A mirrorless camera tilts in a drone's gimbal, and this part holds it between the tilt motor and a bearing. Datum: where the gimbal's roll and tilt axes cross; x forward, y left, z up. The lens axis lies at y = 16 mm.

- Tilt motor's face at y = −46 mm: 14 mm pilot, 1.2 mm high, and four M2.5 screws at 45° on a 30 mm circle.
- Bearing pin's face at y = 82 mm, with one M2.5 screw on the axis.
- Camera: y −36 to 74 mm, 34 mm deep, base at z = −30 mm, 1/4-20 UNC thread at y = 16 mm. It must shift fore and aft for balance.
- A brace and a bracket are screwed to the sides by M2.5 screws at x ±5, z 27.5 mm.
- Camera and lens weigh up to 640 g, at up to 2 g.
- 1,000 a year.

Two upright faces and a floor make a U, and bent sheet gives that in one piece without tooling. I choose 5052-H32, 2.5 mm thick, because it bends to a 2.5 mm inside radius without cracking.

The cheeks' outer faces lie at −46 and 82 mm, against motor and pin. That leaves 7.5 and 5.5 mm beside the camera, enough for a flat plug. The strip is 36 mm wide, which covers the motor's 30 mm screw circle. A 14.1 mm hole fits over the motor's pilot and centres the cheek on the tilt axis.

In the floor, an 18 × 6.6 mm slot runs fore and aft under the lens. It lets the camera screw slide 11.6 mm to find the balance.

The floor is weakest at that slot, where 18 mm of width remains. At 2 g, 12.6 N × 123 mm / 4 = 387 N mm on 18.8 mm³ gives 21 MPa. The cheeks' upper corners are rounded to 8 mm.

CAD program (CadQuery, mm):

```python
"""Cradle."""

import math
import cadquery as cq

CLEAR = {2.2: 2.5, 2.5: 2.9, 3: 3.4, 4: 4.5}


def polar(r, angle):
    return r * math.cos(math.radians(angle)), r * math.sin(math.radians(angle))


def ring(r, count, first=0):
    return [polar(r, first + 360 * k / count) for k in range(count)]


GM_PILOT = (14, 1.4)
ROTOR_SCREWS = ring(15, 4, 45)
TILT_FACE = -46
IDLER_FACE = 82
CRADLE_T = 2.5
CRADLE_HALF = 18
CRADLE_FLOOR = -30
CHEEK_TOP = 32
BRIDGE_SCREWS = [(-5, 27.5), (5, 27.5)]
CHEEK_R = 8
LENS_Y = TILT_FACE + 62

CAMERA_SLOT = (18, 6.6)  # for a 1/4-20 UNC screw; the camera slides in it to balance

# a strip bent at an inside radius of one thickness
inside = (
    cq.Workplane("XY", origin=(0, (TILT_FACE + IDLER_FACE) / 2, CRADLE_FLOOR))
    .box(2 * CRADLE_HALF, IDLER_FACE - TILT_FACE - 2 * CRADLE_T, CHEEK_TOP - CRADLE_FLOOR,
         centered=(True, True, False))
    .edges("|X and <Z").fillet(CRADLE_T)
)
cradle = (
    cq.Workplane("XY", origin=(0, (TILT_FACE + IDLER_FACE) / 2, CRADLE_FLOOR - CRADLE_T))
    .box(2 * CRADLE_HALF, IDLER_FACE - TILT_FACE, CHEEK_TOP - CRADLE_FLOOR + CRADLE_T,
         centered=(True, True, False))
    .edges("|X and <Z").fillet(2 * CRADLE_T)
    .cut(inside)
    .edges("|Y and >Z").fillet(CHEEK_R)
)

motor_cheek = cq.Workplane("XZ", origin=(0, TILT_FACE, 0))
cradle = cradle.cut(motor_cheek.circle((GM_PILOT[0] + 0.1) / 2).extrude(-CRADLE_T))
cradle = cradle.cut(
    motor_cheek.pushPoints(ROTOR_SCREWS + BRIDGE_SCREWS).circle(CLEAR[2.5] / 2).extrude(-CRADLE_T)
)

idler_cheek = cq.Workplane("XZ", origin=(0, IDLER_FACE, 0))
cradle = cradle.cut(
    idler_cheek.pushPoints([(0, 0), *BRIDGE_SCREWS]).circle(CLEAR[2.5] / 2).extrude(CRADLE_T)
)

cradle = cradle.cut(
    cq.Workplane("XY", origin=(0, LENS_Y, CRADLE_FLOOR)).slot2D(*CAMERA_SLOT).extrude(-CRADLE_T)
)

result = cradle
```
